On the right of a drafting table stand, one part joins the buyer's drawing board to a pivot on an 18 mm thick upright. The datum is the pivot's centre.

- Boards are 610 to 787 mm deep, lie across the top and are fixed from below with 4 mm wood screws. Solid ones swell and shrink from front to rear.
- The upright's head is rounded at 13 mm about the pivot. Its outer face lies 2.5 mm inboard of this part.
- On the upright's inner side a wing nut turns with the part, its wings reaching 13.5 mm from the centre. The board must clear them.
- The pivot bolt is M6 with a 6 mm square neck, and must not turn in this part.
- A stay swings on a 5 mm rivet, 218 mm in front of the pivot and level with it. Its end is rounded at 12 mm and lies against the inner face.
- Leaning on the board's rear edge bends the part by 19.7 N m at the pivot.

3,000 a year; visible, indoors.

An angle section does both jobs: an upright web for the pivot and stay, and a flange for the board. It is 2 mm S235 steel, laser cut, folded and brass plated. Cutting by laser needs no die for a piece with a left-hand partner.

The flange's top lies 17 mm above the pivot. That leaves 3.5 mm over the wings, 2 mm between flange and upright, and 1 mm between the stay's rounded end and the 2 mm radius inside the bend.

The web is 26 mm high and the flange 19 mm wide. At the pivot hole the section modulus is about 240 mm³, so 19.7 N m gives 82 MPa, about a third of the yield stress.

At 530 mm long, it stays hidden under the shallowest board. Four oblong holes, 10 x 4.5 mm at 152 mm pitch, run along the flange, so the screws can follow a board that swells. The pivot hole is a 6.6 mm square, which holds the bolt's neck; the rivet's is 5.2 mm round.

CAD program (FreeCAD, mm):

```python
"""Right bracket. Level, along y; the origin is the pivot, on the inner face of the web."""

import math

import FreeCAD as App
import Part
from FreeCAD import Vector

SHEET, BEND_R = 2, 2
BRACKET_L, FLANGE_W, WEB_H, BRACKET_CORNER = 530, 19, 26, 2
PIVOT_DROP = 17  # pivot and rivet, below the face that carries the board; the pivot's wing nut is tightened once, before the board goes on
OBLONG_L, OBLONG_W, OBLONG_IN, OBLONG_PITCH, OBLONGS = 10, 4.5, 10.5, 152, 4  # for 4 mm board screws
RIVET_ARM, RIVET_HOLE = 218, 5.2
NECK_W = 6.6  # square pivot hole: keys the neck of a DIN 603 M6 bolt

tip, foot, under = SHEET - FLANGE_W, PIVOT_DROP - WEB_H, PIVOT_DROP - SHEET
outer_r = BEND_R + SHEET


def profile_point(x, z):
    return Vector(x, -BRACKET_L / 2, z)


def bend(r, start, end):
    d = r * math.sqrt(0.5)
    return Part.Arc(start, profile_point(-BEND_R + d, under - BEND_R + d), end).toShape()


def line(start, end):
    return Part.LineSegment(start, end).toShape()


p1 = profile_point(0, foot)
p2 = profile_point(SHEET, foot)
p3 = profile_point(SHEET, PIVOT_DROP - outer_r)
p4 = profile_point(SHEET - outer_r, PIVOT_DROP)
p5 = profile_point(tip, PIVOT_DROP)
p6 = profile_point(tip, under)
p7 = profile_point(-BEND_R, under)
p8 = profile_point(0, under - BEND_R)

profile = Part.Wire([
    line(p1, p2),
    line(p2, p3),
    bend(outer_r, p3, p4),
    line(p4, p5),
    line(p5, p6),
    line(p6, p7),
    bend(BEND_R, p7, p8),
    line(p8, p1),
])
bracket = Part.Face(profile).extrude(Vector(0, BRACKET_L, 0))

corners = [
    e for e in bracket.Edges
    if e.BoundBox.YLength < 0.01
    and (e.BoundBox.ZMax < foot + 0.01 or e.BoundBox.XMax < tip + 0.01)
]
bracket = bracket.makeFillet(BRACKET_CORNER, corners)


def oblong(x, y):
    r = OBLONG_W / 2
    h = OBLONG_L / 2 - r
    a, b = Vector(x + r, y - h, under), Vector(x + r, y + h, under)
    c, d = Vector(x - r, y + h, under), Vector(x - r, y - h, under)
    outline = Part.Wire([
        line(a, b),
        Part.Arc(b, Vector(x, y + h + r, under), c).toShape(),
        line(c, d),
        Part.Arc(d, Vector(x, y - h - r, under), a).toShape(),
    ])
    return Part.Face(outline).extrude(Vector(0, 0, SHEET))


oblongs = [
    oblong(SHEET - OBLONG_IN, (i - (OBLONGS - 1) / 2) * OBLONG_PITCH)
    for i in range(OBLONGS)
]

web_holes = [
    Part.makeBox(SHEET, NECK_W, NECK_W, Vector(0, -NECK_W / 2, -NECK_W / 2)),
    Part.makeCylinder(RIVET_HOLE / 2, SHEET, Vector(0, -RIVET_ARM, 0), Vector(1, 0, 0)),
]

result = bracket.cut(oblongs + web_holes)
Part.show(result)
```
